This clear shield is the left one, seen from the front, in a half-rim frame. Heights z and widths are as seen along its middle normal.

- The frame's groove is curved to R88.5 about an upright axis. It is 1.82 mm wide at z 40.6 and 2.62 mm at z 0.
- The groove's roof runs from z 35.4 at the nose end over 39.9 in the middle to 32.5 at the outer end, 31.4 mm to either side. From there the groove's ends spread downward, to 31.8 mm at z -1.
- The roof has a relief for the vestige of the lens's gate, 4 mm wide and 0.4 mm high, centred 4 mm from the middle toward the nose.
- The lens is pushed up from below. Pockets 1 mm deep in the groove's ends have ledges at z 27.7 (nose) and 23.2 (outside), and are 3.5 mm high.
- It covers the eye down to z 6 or lower, and must not rattle.
- A 6 mm steel ball at 45 m/s must not break it, nor 5 N pull it out.
- No hard-coating is available. 30,000 a year.

Impact settles the material: clear polycarbonate, injection moulded, 1.8 mm thick throughout. The ball test has still to confirm it. Without a coat it will scratch sooner, which I accept.

The lens is part of a plain cylinder wall, so it slides straight up its groove. Its top edge follows the roof, and its free lower edge comes down to z 1.7. The gate, 3 mm wide, sits on the top edge under the roof's relief, and its vestige is cut to 0.3 mm at most.

Each side edge has a barb 0.9 mm long and 3 mm high. The barb's upper side slopes, to ride into the groove; its flat underside catches the ledge by about 0.8 mm. The barbs start at z 28 and 23.5, 0.3 mm above their ledges, so they snap home before the top edge meets the roof.

Because the groove widens downward, an even lens would be loose in it at the sides. Small pads on both faces, 3 mm high at z 21.5, follow the groove's taper and stand 0.03 mm into each wall. They crush slightly and stop the rattle.

CAD program (CadQuery, mm):

```python
"""Left lens."""

import cadquery as cq

NIP = 0.03  # how far a crush pad stands into the groove's wall
WRAP_R = 88.5
LENS_T = 1.8
LENS_HALF = 31.4
LENS_PLAY = 0.02
LENS_TOP = [(-LENS_HALF, 35.4), (-26.2, 37.4), (-19, 38.9), (-10.7, 39.8), (-1, 39.9), (8.7, 39.2), (18.5, 37.3), (25.3, 35.3), (LENS_HALF, 32.5)]
LENS_FOOT = [(LENS_HALF, 17), (29.4, 10.7), (26.7, 6.6), (23.8, 5.4), (14.6, 3.9), (4.4, 2.6), (-5.8, 1.7), (-17.5, 1.7), (-23.8, 2.9), (-27.7, 6), (-30.1, 11.7), (-LENS_HALF, 19.4)]
GROOVE_TOP, GROOVE_FLARE = 40.6, 0.4  # the groove widens downward, for draft
BARB, BARB_H = 0.9, 3  # snap barb on each side edge
BARB_Z = {-1: 28, 1: 23.5}  # heights of the barbs' undersides, at the nose and at the outer edge
CRUSH_Z, CRUSH_W, CRUSH_H = 21.5, 0.9, 3  # crush pads on both faces of each side edge


def wedge(half):
    """A curved wall about the z axis that widens downward like the groove."""
    return (
        cq.Workplane("YZ")
        .polyline([
            (-WRAP_R - half - GROOVE_FLARE, 0),
            (-WRAP_R + half + GROOVE_FLARE, 0),
            (-WRAP_R + half, GROOVE_TOP),
            (-WRAP_R - half, GROOVE_TOP),
        ])
        .close()
        .revolve(360, (0, 0, 0), (0, 1, 0))
    )


def make_right_lens():
    wall = (
        cq.Workplane("XY", origin=(0, WRAP_R, 0))
        .circle(WRAP_R + LENS_T / 2)
        .circle(WRAP_R - LENS_T / 2)
        .extrude(50)
    )
    # crush pads, which wedge in the groove
    pads = (
        cq.Workplane("XY", origin=(0, 0, CRUSH_Z))
        .rarray(2 * LENS_HALF, 1, 2, 1)
        .box(2 * CRUSH_W, 40, CRUSH_H)
        .intersect(wedge((LENS_T + LENS_PLAY) / 2 + NIP).translate((0, WRAP_R, 0)))
    )
    outline = (
        cq.Workplane("XZ")
        .moveTo(*LENS_TOP[0])
        .spline(LENS_TOP[1:], includeCurrent=True)
        .lineTo(LENS_HALF, BARB_Z[1] + BARB_H)
        .lineTo(LENS_HALF + BARB, BARB_Z[1] + 1)
        .lineTo(LENS_HALF + BARB, BARB_Z[1])
        .lineTo(LENS_HALF, BARB_Z[1])
        .lineTo(*LENS_FOOT[0])
        .spline(LENS_FOOT[1:], includeCurrent=True)
        .lineTo(-LENS_HALF, BARB_Z[-1])
        .lineTo(-LENS_HALF - BARB, BARB_Z[-1])
        .lineTo(-LENS_HALF - BARB, BARB_Z[-1] + 1)
        .lineTo(-LENS_HALF, BARB_Z[-1] + BARB_H)
        .close()
        .extrude(20, both=True)
    )
    return wall.union(pads).intersect(outline)


result = make_right_lens().mirror("YZ")
```
